After assembly, a manipulator's balance is set by machining a small weight on each of its two counterweight stacks. Design that small weight.

- Datum: the outer face of the main weight, a disc 420 mm across.
- Stud: 35.8 mm in diameter up to 56 mm from the datum, then M24 up to 121 mm.
- Outside it come a 15 mm washer with a 25 mm bore and a nut 29 mm high, tightened to 52 kN. The washer must never land on the end of the stud's thick part.
- Mass: 21 to 22 kg as supplied. It must be possible to take off 1.5 kg in small, predictable steps.
- Stay inside the main weight's outline.
- 100 a year. The density of steel is enough.

The diameter sets how finely the weight can be trimmed. At 240 mm, facing off 1 mm removes 0.35 kg; at the full 420 mm it would remove more than 1 kg. I choose 240 mm, and 62 mm of thickness then gives 21.5 kg.

The stud's thick part ends at 56 mm, so 5 mm can be faced off, or 1.7 kg, and the washer still stays 1 mm clear of it. With washer and nut the stack ends at 106 mm, well within the thread.

It is a slice of S235 bar, turned all over. It goes back into the same lathe for trimming. The bore is 36 mm and slides over the stud.

The outer rim has a 4 mm chamfer, since it swings past people. The other edges have 1 mm. Trim only the inner face, which lies against the main weight: 5 mm off the outer face would take the whole 4 mm chamfer with it and leave a sharp rim. Deburr the freshly cut edges, so that the disc seats flat again.

The model, in CadQuery:

```python
"""Trim weight."""

import cadquery as cq

TRIM_D = 240
TRIM_T = 62
STUD_D = 36

disc = (
    cq.Workplane("XY")
    .circle(TRIM_D / 2)
    .circle(STUD_D / 2)
    .extrude(TRIM_T)
)
disc = disc.faces(">Z").edges(cq.selectors.RadiusNthSelector(-1)).chamfer(4)
disc = disc.faces("<Z").edges().chamfer(1)
disc = disc.faces(">Z").edges(cq.selectors.RadiusNthSelector(0)).chamfer(1)

result = disc
```
